Hold a communication board in the upper chest of a robot, so that its plugs face forward once the chest panel is off.

The board is 96 wide, 64 high and 1.6 thick, with M3 holes 88 x 56 apart and solder tails on its back. The only structure to hang it from is the underside of the torso's top plate, which is hollowed out but for its rim and the lands round its screw holes, all in one plane. Take as datum the point of that plane midway between the shoulders and straight above their axis. Two tapped M3 holes lie 52 to each side and 24 forward, each in a land 9 wide that runs out to the side, and are reached from below. The board's back should stand 43 forward of the datum, with its upper holes 32 below it.

The torso's sides leave 124 of width. Loads are the board's own weight, a hand pushing plugs in, and shaking as the robot walks or falls. The room is dry, and the board is taken out now and then. 100 a year.

The load is small and the shape is an angle bracket with bosses, so I print it in PA12 from powder. At 100 a year that avoids a mould.

A 4 mm shelf, 116 mm wide and 20 mm deep, lies under the top plate and takes the two M3 screws. From its front edge a 3 mm plate hangs down behind the board. The plate is 100 mm wide, 2 mm more than the board on each side, and widens to the shelf at the top.

Four bosses, 8 mm across and 5 mm long, hold the board off the plate and clear its solder tails. Their 4 mm holes take threaded inserts, because the board comes out repeatedly and a thread cut in nylon would wear. The holes run 8 mm deep, through the plate. A 64 x 44 mm window behind the board saves material and lets air reach its back.

The model, in build123d:

```python
"""CAN carrier.

The origin lies on the shoulders' axis, 56 under the brief's datum: x to the side, y backward, z up.
"""

import math
from build123d import *

CLEAR = {2.5: 2.9, 3: 3.4, 4: 4.5, 5: 5.5, 6: 6.6}
COUNTERBORE = {3: 6.5, 4: 8, 5: 9.5}
TORSO_PROFILE = ((52, 74), (75, 56), (75, -55), (72, -74), (59, -345))
CARRIER_Y, CARRIER_SCREWS = -38, ((-52, -24), (52, -24))
CAN_HOLES = [(x, y) for x in (-44, 44) for y in (-28, 28)]
CAN_Z = -4
BELOW = (Align.CENTER, Align.CENTER, Align.MAX)
CUT = Mode.SUBTRACT
VIEWS = {"x": (Plane.YZ, (1, 0, 0)), "y": (Plane.XZ, (0, 1, 0)), "z": (Plane.XY, (0, 0, 1))}


def outline(*corners):
    """A polygon; a third number rounds that corner."""
    area = sum(a[0] * b[1] - b[0] * a[1] for a, b in zip(corners, corners[1:] + corners[:1]))
    with BuildSketch() as sketch:
        Polygon(*[c[:2] for c in (corners if area > 0 else corners[::-1])], align=None)
        for u, v, *radius in corners:
            if radius:
                fillet(sketch.vertices().sort_by_distance((u, v, 0))[0], radius[0])
    return sketch.sketch


def pad(u0, u1, v0, v1, radius=0):
    return outline(*[(u, v, radius) if radius else (u, v) for u, v in ((u0, v0), (u1, v0), (u1, v1), (u0, v1))])


def laid(axis, shape, at):
    """A sketch in the side (x), front (y) or top (z) view, moved along that axis."""
    plane, way = VIEWS[axis]
    return Pos(Vector(way) * at) * (plane * shape)


def slab(axis, shape, start, end, mode=Mode.ADD):
    extrude(laid(axis, shape, start), amount=abs(end - start), dir=Vector(VIEWS[axis][1]) * math.copysign(1, end - start), mode=mode)


def seat(axis, at, spot=(0, 0), out=1, across=None):
    """A frame on a face that looks along +axis or -axis."""
    plane, way = VIEWS[axis]
    return Plane(plane.from_local_coords(spot) + Vector(way) * at, across or plane.x_dir, Vector(way) * out)


def seats(axis, at, spots, out=1):
    return [seat(axis, at, spot, out) for spot in spots]


def flipped(plane, lift=0):
    return Plane(plane.origin + plane.z_dir * lift, plane.x_dir, -plane.z_dir)


def holes(planes, d, depth):
    with Locations(*planes):
        Cylinder(d / 2, depth, align=BELOW, mode=CUT)


def bosses(planes, d, depth):
    with Locations(*planes):
        Cylinder(d / 2, depth, align=BELOW)


def screw_holes(planes, m, depth, head_room=0):
    """Clearance holes under the planes, counterbored above them."""
    holes(planes, CLEAR[m], depth)
    if head_room:
        holes([flipped(p) for p in planes], COUNTERBORE[m], head_room)


CHEST_TOP = TORSO_PROFILE[1][1]

y, half = CARRIER_Y, 58
spots = [(u, CAN_Z + v) for u, v in CAN_HOLES]
with BuildPart() as carrier:
    slab("y", pad(-50, 50, -42, CHEST_TOP, 4) + pad(-half, half, 42, CHEST_TOP), y, y + 3)
    slab("z", pad(-half, half, y, y + 20), CHEST_TOP - 4, CHEST_TOP)
    screw_holes(seats("z", CHEST_TOP - 4, CARRIER_SCREWS, -1), 3, 4)
    bosses(seats("y", y - 5, spots, -1), 8, 5)
    holes(seats("y", y - 5, spots, -1), 4, 8)
    slab("y", pad(-32, 32, -26, 18, 6), y, y + 3, CUT)

result = carrier.part
```
